A torch lifter has a screw, a guide and a slide that spatter would ruin. Design the cover over its front and sides.

x is forward from the lifter's rear face, z up from its lower end.
- The back plate is 8 mm thick, 70 mm wide and 420 mm high.
- End blocks, also 70 mm wide, fill z = 0 to 15 and 405 to 420. Each has an M4 thread in both sides, at x = 36, z = 7.5 and 412.5.
- The slide travels 240 mm inside. Its screw heads reach x = 86, and its bar comes out at the bottom.
- The torch moves in front, from x = 114.
- A second lifter stands beside it, 100 mm from centre to centre.
- The torch may be drawn out before the cover comes off.
- 60 a year.

Spatter comes from below and in front, and the moving bar needs the bottom open. A plain U, open at both ends and 420 mm high, covers what matters.

Its sides start at the back plate's front, x = 8, and its outer front is at x = 90. With 1.5 mm sheet the inside is at 88.5, so the slide's screw heads pass with 2.5 mm to spare and the torch with 24 mm. Inside it is 70 mm wide and rests on the end blocks. Outside it is 73 mm, which leaves 27 mm to an equal cover on the next lifter.

Four 4.5 mm holes take short screws from the sides. The cover comes off forwards, once the torch is out.

DC01 folds cleanly to a 2 mm inside radius. The sides are deeper than the front is wide, so the second bend needs a gooseneck punch. Powder coat finishes it.

The model, in build123d:

```python
"""Lifter hood."""

from build123d import *

CLEAR = {3: 3.4, 4: 4.5, 5: 5.5, 6: 6.6, 8: 9, 10: 11, 12: 13.5}  # ISO 273 medium
THIN = 2


def grid(first, second):
    return [(a, b) for a in first for b in second]


LIFTER_W = 70
LIFTER_H = 420
LIFTER_BACK = 8
END_T = 15
HOOD_SCREW_X = 36
HOOD_T, HOOD_D = 1.5, 90
FACING = {"+Z": (0, 0, 0), "-Z": (180, 0, 0), "+X": (0, 90, 0), "-X": (0, -90, 0), "+Y": (-90, 0, 0), "-Y": (90, 0, 0)}


def on(side, level, points=((0, 0),)):
    """Places on the face that looks toward side, each with its z out of that face."""
    return [Location({"X": (level, a, b), "Y": (a, level, b), "Z": (a, b, level)}[side[1]], FACING[side]) for a, b in points]


def holes(places, d, depth=None):
    with Locations(*places):
        Hole(d / 2, depth)


def outline(points, plane=Plane.XY):
    """A closed sketch through corners (u, v) or (u, v, radius)."""
    if sum(a[0] * b[1] - b[0] * a[1] for a, b in zip(points, points[1:] + points[:1])) < 0:
        points = points[::-1]
    with BuildSketch(plane) as sketch:
        Polygon(*[p[:2] for p in points], align=None)
        for u, v, radius in (p for p in points if len(p) > 2 and p[2]):
            fillet(sketch.vertices().sort_by_distance((u, v, 0))[0], radius)
    return sketch.sketch


def folded(path, t, radius, plane=Plane.XY):
    """The section of a bent sheet that lies to the left of path."""
    ways = [(Vector(b) - Vector(a)).normalized() for a, b in zip(path, path[1:])]
    near, far = [], []
    for point, a, b in zip(path, ways[:1] + ways, ways + ways[-1:]):
        turn, shift = a.cross(b).Z, Vector(-a.Y - b.Y, a.X + b.X) * t / (1 + a.dot(b))
        bent = abs(turn) > 1e-9
        near.append((*point, bent * (radius + t * (turn > 0))))
        far.append((point[0] + shift.X, point[1] + shift.Y, bent * (radius + t * (turn < 0))))
    return outline(near + far[::-1], plane)


END_Z = (END_T / 2, LIFTER_H - END_T / 2)

y = LIFTER_W / 2 + HOOD_T
with BuildPart() as part:
    extrude(folded([(LIFTER_BACK, -y), (HOOD_D, -y), (HOOD_D, y), (LIFTER_BACK, y)], HOOD_T, THIN), LIFTER_H)
    holes(on("+Y", 0, grid([HOOD_SCREW_X], END_Z)), CLEAR[4])

result = part.part
```
